Behind a motor's resolver, a board joins the field cables to the motor's leads. Polar positions, centre on the shaft.

- It lies inside a 54 bore on three M3 spacers, 45 circle from 90°.
- Phases: a spring terminal, three poles at 7.5, pin rows 5 apart; a socket, three pins at 7.5.
- Signals: spring terminals, six and four poles at 3.5, rows 5 apart; sockets, six and four pins at 2.
- Passing it: 3 mm sleeves at radius 23.5, at 240, 270 and 300°; a 6 mm earth post at 22.3, 0°; four thin leads near 63° and six near 117°.
- Beneath it: M3 clamp screws, 43 circle from 45°, and a pin hole in the resolver at radius 15, 180°. Both are used with the board fitted; the resolver turns about 12° either way.

The bus is 565 V; up to 105 °C. 600 yearly.

Setting the resolver through a fitted board shapes much of the outline. Three 3.2 holes admit a key to the clamp screws, and a curved slot, 3 wide over 24° at radius 15, lets a pin turn the resolver.

The board is 1.6 mm FR4, which bears 105 °C, etched and routed like any circuit board. It is 52 across and so clears the bore by 1 mm all round. Leads must not be caught there. The three sleeves lie in notches 3.3 wide, the earth post in one of 8. The thin leads are slipped through 1.3 mm slits into 3.5 mm keyholes, which hold them away from the edge.

The phases' connectors take one half and the signals' the other. Their nearest pin rows are 10.7 apart, which keeps the phases' 565 V pulses well away from the resolver's circuits.

The part in CadQuery (millimetres):

```python
"""Terminal board."""

from math import cos, radians, sin
import cadquery as cq

FRAME = 70
TAIL_OUT = 23.5
PHASE_ANGLES = (240, 270, 300)
CLAMP_PCD, CLAMP_ANGLE = 43, 45
TRIM_R, TRIM_ANGLE, TRIM_ARC, TRIM_SLOT_W = 15, 180, 24, 3  # a pin turns the resolver through a slot in the board
SIGNAL_WAY, RESOLVER_WAY, WAY_R, WAY_D, WAY_SLIT = 63, 117, 22.8, 3.5, 1.3  # keyholes in the board
STANDOFF_PCD = 45
STANDOFF_ANGLE = 90
BOARD_D = 52
BOARD_T = 1.6
BOARD_HOLE_D = 3.2
SLEEVE_NOTCH_W = 3.3
EARTH_NOTCH_W = 8
INNER_EARTH = (22.3, 0)
CONNECTORS = {
    "Power terminal": (3, 7.5, (-2.5, 2.5), 1.1, (19.2, 7.8, 14)),
    "Resolver terminal": (6, 3.5, (-2.5, 2.5), 1.1, (21.7, 7.8, 14)),
    "Auxiliary terminal": (4, 3.5, (-2.5, 2.5), 1.1, (14.7, 7.8, 14)),
    "Motor socket": (3, 7.5, (0,), 1.2, (20, 6, 8)),
    "Resolver socket": (6, 2, (0,), 0.8, (16.1, 4, 5.6)),
    "Auxiliary socket": (4, 2, (0,), 0.8, (12.1, 4, 5.6)),
}
BOARD_PARTS = {
    "J1": ("Power terminal", 0, -6.7),
    "J2": ("Motor socket", 0, -14.4),
    "J3": ("Resolver terminal", -7.8, 9),
    "J4": ("Resolver socket", -8.2, 16.2),
    "J5": ("Auxiliary terminal", 10.9, 9),
    "J6": ("Auxiliary socket", 6.9, 16.2),
}


def polar(radius, angle, aside=0):
    a = radians(angle)
    return radius * cos(a) - aside * sin(a), radius * sin(a) + aside * cos(a)


def circle_of(pcd, count, start=0):
    return [polar(pcd / 2, start + 360 * k / count) for k in range(count)]


CLAMPS = circle_of(CLAMP_PCD, 3, CLAMP_ANGLE)
STANDOFFS = circle_of(STANDOFF_PCD, 3, STANDOFF_ANGLE)


def notches(radius, angles, width):
    """Slots that are open outward, with their round ends centred at radius."""
    slots = cq.Workplane("XY")
    for angle in angles:
        slots = slots.pushPoints([polar(radius + FRAME / 8, angle)]).slot2D(FRAME / 4 + width, width, angle)
    return slots.extrude(BOARD_T)


def poles_of(kind):
    poles, pitch = CONNECTORS[kind][:2]
    return [(k - (poles - 1) / 2) * pitch for k in range(poles)]


def pins_of(kind):
    return [(x, y) for x in poles_of(kind) for y in CONNECTORS[kind][2]]


def trim_slot():
    start, end = TRIM_ANGLE - TRIM_ARC / 2, TRIM_ANGLE + TRIM_ARC / 2
    inner, outer = TRIM_R - TRIM_SLOT_W / 2, TRIM_R + TRIM_SLOT_W / 2
    return (
        cq.Workplane("XY")
        .moveTo(*polar(outer, start))
        .threePointArc(polar(outer, TRIM_ANGLE), polar(outer, end))
        .threePointArc(polar(TRIM_R, end, TRIM_SLOT_W / 2), polar(inner, end))
        .threePointArc(polar(inner, TRIM_ANGLE), polar(inner, start))
        .threePointArc(polar(TRIM_R, start, -TRIM_SLOT_W / 2), polar(outer, start))
        .close()
        .extrude(BOARD_T)
    )


def board_blank():
    """Notches hold the phases' sleeves, and keyholes the thin leads, clear of the bore round the board.
    A key reaches the clamp screws through holes, and a pin the resolver through a slot."""
    return (
        cq.Workplane("XY")
        .circle(BOARD_D / 2)
        .extrude(BOARD_T)
        .cut(notches(TAIL_OUT, PHASE_ANGLES, SLEEVE_NOTCH_W))
        .cut(notches(INNER_EARTH[0], [0], EARTH_NOTCH_W))
        .cut(notches(WAY_R, (SIGNAL_WAY, RESOLVER_WAY), WAY_SLIT))
        .pushPoints([polar(WAY_R, SIGNAL_WAY), polar(WAY_R, RESOLVER_WAY)])
        .circle(WAY_D / 2)
        .cutBlind(BOARD_T)
        .pushPoints(CLAMPS)
        .circle(BOARD_HOLE_D / 2)
        .cutBlind(BOARD_T)
        .cut(trim_slot())
    )


board = board_blank().pushPoints(STANDOFFS).circle(BOARD_HOLE_D / 2).cutBlind(BOARD_T)
for kind, x, y in BOARD_PARTS.values():
    pins = [(x + px, y + py) for px, py in pins_of(kind)]
    board = board.pushPoints(pins).circle(CONNECTORS[kind][3] / 2).cutBlind(BOARD_T)

result = board
```
